We need one pin for two pivots in each breaker pole: the copper contact arm's and the plastic catch's. Both turn on the same moulded carrier.

Arm and catch are each 3 mm thick, with bores of 2.62 and 2.6 mm. They lie 0.2 mm off the carrier's face and must stay free to turn, with no more than about 0.3 mm of end play. Behind that face the carrier has a 1.98 mm bore, at least 5.9 mm deep. The pin goes in from the moving part's side, and nothing else will hold that part on.

The arm loads its pin hardest: 54 N across it, 1.7 mm from the carrier's face. Beside the catch's pin stands a wire leg, 1.8 mm thick, with its axis 3.1 mm from the pin's.

The pole is closed for good after assembly, so a pin must never work loose. 800,000 a year.

Pressing a pin into plastic could easily clamp the part that has to turn. A shoulder prevents this. The pin is 2.5 mm thick for 3.3 mm under its head, then steps down to a 2 mm shank. Pressed home, the step stops on the carrier's face and leaves a 3 mm part 0.3 mm of play.

The shank is 5.7 mm long and knurled, a press fit in the 1.98 mm bore. At its root the arm's load gives 54 x 1.7 = 92 N mm. Over π x 2³ / 32 = 0.79 mm³ that is about 117 MPa, which headed C10C steel carries easily.

The head is 3.8 mm across and 0.6 mm thick. It covers the rim of the bore by 0.6 mm all round, and clears the wire leg by 0.3 mm.

Every diameter steps down from the head, so at 800,000 a year it is cold headed from 2 mm wire, in two blows. The head and the 2.5 mm part hold 6.8 + 16.2 = 23 mm³. That takes 23 / 3.14 = 7.3 mm of wire, or 3.7 times its diameter: too much for one blow, which upsets about 2.3 diameters, but not for two, which manage about 4.5. The shank keeps the wire's diameter, so nothing has to be extruded. Then the knurl is rolled on the shank, and the pin is zinc plated.

CAD program (CadQuery, mm):

```python
"""Pivot pin."""

import cadquery as cq

PIN_D = 2.5
PIN_L = 9
PIN_SHOULDER = 3.3
SHANK_D = 2

result = (
    cq.Workplane("XZ")
    .moveTo(0, 0.6)
    .lineTo(1.9 - 0.2, 0.6)
    .tangentArcPoint((1.9, 0.6 - 0.2), relative=False)
    .lineTo(1.9, 0)
    .lineTo(PIN_D / 2, 0)
    .lineTo(PIN_D / 2, -PIN_SHOULDER)
    .lineTo(SHANK_D / 2, -PIN_SHOULDER)
    .lineTo(SHANK_D / 2, 0.3 - PIN_L)
    .lineTo(SHANK_D / 2 - 0.2, -PIN_L)
    .lineTo(0, -PIN_L)
    .close()
    .revolve(360, (0, 0, 0), (0, 1, 0))
)
```
